For travel, a folding arm is held by catches on the sides of its links, two per machine and 120 a year. Each catch receives a brass pin of 32 mm diameter that comes in square to the link's side, up to 12 mm off centre and, in one of the two, 16° askew. The pin's end tapers to 20 mm over 7.5 mm. A groove 6 mm wide and 25 mm in diameter is centred 12 mm from its tip, and from 16.5 mm behind the tip the pin narrows to a 24 mm neck, which lies 23 to 28 mm from the tip. A bought index plunger, M10 over 20 mm with a nose 5 mm in diameter and 5 mm long, must drop into the groove and be pulled by hand from above. The link's side is 101.6 mm high, flat over the middle 82 mm, with a 4.76 mm wall. The arm's pivots carry its weight, and the catch keeps some 36 kg of it from swinging; a hard stop at 3 m/s² makes that about 110 N.

The catch is a funnel with a latch. I mill it from a block of 6061-T6, light enough for a moving arm, and powder coat it.

The bore is 34 mm, 1 mm clear of the pin all round. Its mouth opens to 44 mm over 5 mm. The pin's 20 mm tip therefore still enters when it is 12 mm off centre. The bore is 25 mm deep, so the pin is already narrowing toward its neck at the mouth, which lets it lean.

The plunger's M10 thread comes in from a flat on top, 20 mm from the link. The groove meets it there with the pin's tip 3 mm short of the bore's floor, so the floor never stops the latch from closing.

The body is 30 mm deep, 68 mm long and 78 mm high, and stays on the flat of the link. Two M5 screws, 50 mm apart and sunk beside the bore, hold it. Their 10 mm sinks leave 3 mm of wall to the bore, but cut a notch 7.5 mm wide and 2 mm deep into each side of the mouth's rim. The pin's 20 mm tip bridges the notch and slides in on the cone at either side of it; I break the notch's sharp edges before coating.

CAD program (CadQuery, mm):

```python
"""Parking catch. The origin is where the bore's axis meets the link's side; z points away from the link, and y is up on the machine."""

import cadquery as cq

CLEAR = {3: 3.4, 4: 4.5, 5: 5.5, 6: 6.6, 8: 9.0, 10: 11.0, 12: 13.5, 16: 17.5}
SINK = {3: 6.5, 4: 8, 5: 10, 6: 11, 8: 15, 10: 18, 12: 20}

CATCH_D, CATCH_FLATS, CATCH_H, CATCH_BORE, CATCH_DEPTH, CATCH_SCREWS = 80, 68, 30, 34, 25, (-25, 25)
CATCH_TOP, CATCH_PLUNGER_Z, CATCH_MOUTH, CATCH_SINK = 38, 20, 5, 15

flats = cq.Workplane("XY").center(0, CATCH_TOP - CATCH_D / 2).rect(CATCH_FLATS, CATCH_D).extrude(CATCH_H)
plunger = (
    cq.Workplane("XZ", origin=(0, CATCH_TOP, CATCH_PLUNGER_Z))
    .circle(10 / 2)
    .extrude(CATCH_TOP - CATCH_BORE / 2 + 2)
)

catch = (
    cq.Workplane("XY")
    .circle(CATCH_D / 2)
    .extrude(CATCH_H)
    .intersect(flats)
    .faces(">Z")
    .workplane(origin=(0, 0, 0))
    .hole(CATCH_BORE, CATCH_DEPTH)
    .edges(cq.selectors.NearestToPointSelector((0, 0, CATCH_H)))
    .chamfer(CATCH_MOUTH)
    .faces(">Z")
    .workplane(origin=(0, 0, 0))
    .pushPoints([(x, 0) for x in CATCH_SCREWS])
    .cboreHole(CLEAR[5], SINK[5], CATCH_SINK)
    .cut(plunger)
)

result = catch
```
